The lever of a ride height sensor is glass-filled nylon, and a steel stud is riveted into its end. The joint needs a lining that takes the riveting force.

Requirements:
- Lever: the boss at its end is 13.2 mm across and has a floor 4.1 mm thick. The floor's outer face carries the stud; a 9 mm bore behind it gives access to the rivet. The nylon is moulded round this part.
- Stud: 4 mm shank, shoulder 6.5 mm across on the outer face, riveted head 6.4 mm across on the other.
- The link pulls with 30 N across the stud, 6.1 mm outside the shoulder, in changing directions.
- It must not turn or pull out. Salt water, -40 to +105 °C.
- One to a lever, 100,000 a year.

Riveting straight onto nylon would squeeze it, and the joint would slacken as the nylon crept. A steel sleeve takes the force from shoulder to rivet head instead.

It is 4.5 mm long, so it stands 0.2 mm proud of the 4.1 mm floor at each end and the stud clamps only steel. The 4.2 mm bore lets the 4 mm shank drop in before it swells under the riveting tool. An outside diameter of 8 mm gives both stud faces full support and spreads the link's pull: 30/(8 x 4.1) + 6 x 250/(8 x 4.1²) = 12 MPa on the nylon.

A hexagon collar, 9 mm across flats and 1.5 mm thick at mid-length, keys the sleeve against turning and pulling out. About 1.4 mm of nylon remains outside its corners.

Collar and bore come from cold heading and piercing C10C steel; zinc plating follows.

The part in CadQuery (millimetres):

```python
"""Lever sleeve."""

import math

import cadquery as cq

END_H = 10.8
END_BORE_DEPTH = 6.7
SLEEVE_D, SLEEVE_AF, SLEEVE_COLLAR_T, SLEEVE_PROUD = 8, 9, 1.5, 0.2  # moulded in; the stud is riveted onto its two ends
SLEEVE_L = END_H - END_BORE_DEPTH + 2 * SLEEVE_PROUD
RIVET_HOLE = 4.2
outside = SLEEVE_D
bore = RIVET_HOLE
length = SLEEVE_L
across_flats = SLEEVE_AF

collar = (
    cq.Workplane("XY", origin=(0, 0, length / 2))
    .polygon(6, across_flats / math.cos(math.pi / 6))
    .extrude(SLEEVE_COLLAR_T / 2, both=True)
)

sleeve = (
    cq.Workplane("XY")
    .circle(outside / 2)
    .extrude(length)
    .union(collar)
    .faces(">Z")
    .workplane(origin=(0, 0, 0))
    .hole(bore)
)

result = sleeve
```
